We need the floor of a desktop file server that weighs 19 kg loaded. It carries everything and passes about 50 N to each of four feet. Build 10,000 a year.

Datum: x from the centre line, y back from the front frame's face, z = 0 on the floor's upper side.

- Drive cage: 3 mm rivets at x ±10 and ±117, y 48 and 148.
- Front frame: 3 mm rivets at x 0 and ±95, y 8.
- Rear panel, outer face at y 307: M3 screws from below at x 0 and ±95, y 299.
- Board carrier: M3 screws from below at x 134, y 98, 173 and 248.
- Feet, 33 across: M3 screws from below, threaded into the floor, at x ±129, y 23 and 278.
- Side panels, outer faces at x ±150: conductive gaskets 4 wide press on the floor at x ±145.25, y 15 to 295.

Fingers reach the rim from above and below when the case is lifted. Dry office, 0 to 40 °C.

The cage, front frame and rear panel all stand on this floor and stiffen it, so it can be a flat plate without flanges of its own. I make it from 1 mm galvanised steel, 300 x 307 mm, about 0.7 kg, stamped and powder coated. The gasket strips are masked, so that the foam touches bare zinc.

Rivets get 3.2 mm holes and the passing M3 screws 3.4 mm.

The feet need threads, and 1 mm of sheet holds only two turns of M3. The die therefore raises a collar 1.1 mm high at each foot, which gives 2.1 mm, or four turns. The collars stand upward, so the feet seat on a flat underside.

Hands meet the rim, so both of its edges have a 0.2 mm chamfer. The die can't break the burr side, so one pass of a chamfer mill does that before coating. The corners have a radius of 1 mm.

The model, in FreeCAD:

```python
"""Base. Both edges of its rim lie open to the hand; the blank still has the upper one square.

Here the front frame's face is at y = 22 and the floor's upper side at z = 8: take off 22 and 8 for the brief's datum.
"""

import FreeCAD as App
import Part
from FreeCAD import Vector

WIDTH = 300
FOOT_H = 7
FEET = [(x, y) for x in (-129, 129) for y in (45, 300)]
T = 1
ROLL = 0.2  # the case is punched from outside: the die rolls the outer edges over and leaves the burr within
FLOOR = FOOT_H + T
FRONT = 22
REAR = 328
BASE_L, BASE_R = REAR + T - FRONT, 1
TAP = 3
COLLAR_H = 1.1
CLEAR = 3.4
RIVET_HOLE = 3.2
CROSS_X = (-95, 0, 95)  # fasteners across the frame
FRAME_Y = FRONT + 8
REAR_FOOT_Y = REAR - 7
COLUMN = 63.5
RIVET_X = 53.5
RIVET_Y = (70, 170)
CAGE_RIVETS = [(c + x, y) for c in (-COLUMN, COLUMN) for x in (-RIVET_X, RIVET_X) for y in RIVET_Y]
PLATE_FOOT_X = 134
PLATE_FEET = (120, 195, 270)

blank = False


def cylinders(points, diameter, z, height):
    return [Part.makeCylinder(diameter / 2, height, Vector(x, y, z)) for x, y in points]


base = Part.makeBox(WIDTH, BASE_L, T, Vector(-WIDTH / 2, FRONT, FOOT_H))
base = base.makeFillet(BASE_R, [e for e in base.Edges if e.BoundBox.ZLength > T / 2])
base = base.makeChamfer(ROLL, [e for e in base.Edges if e.CenterOfMass.z < FOOT_H + 0.01])
if not blank:
    base = base.makeChamfer(ROLL, [e for e in base.Edges if e.CenterOfMass.z > FLOOR - 0.01])

# Round holes through the sheet
rivet_holes = CAGE_RIVETS + [(x, FRAME_Y) for x in CROSS_X]
clear_holes = [(x, REAR_FOOT_Y) for x in CROSS_X] + [(PLATE_FOOT_X, y) for y in PLATE_FEET]
base = base.cut(
    cylinders(rivet_holes, RIVET_HOLE, FOOT_H - 1, T + 2)
    + cylinders(clear_holes, CLEAR, FOOT_H - 1, T + 2)
)

# Extruded collars, tapped M3, that stand on the sheet
result = base.fuse(cylinders(FEET, TAP + T, FLOOR, COLLAR_H))
result = result.cut(cylinders(FEET, TAP, FOOT_H - 1, T + COLLAR_H + 2))

Part.show(result)
```
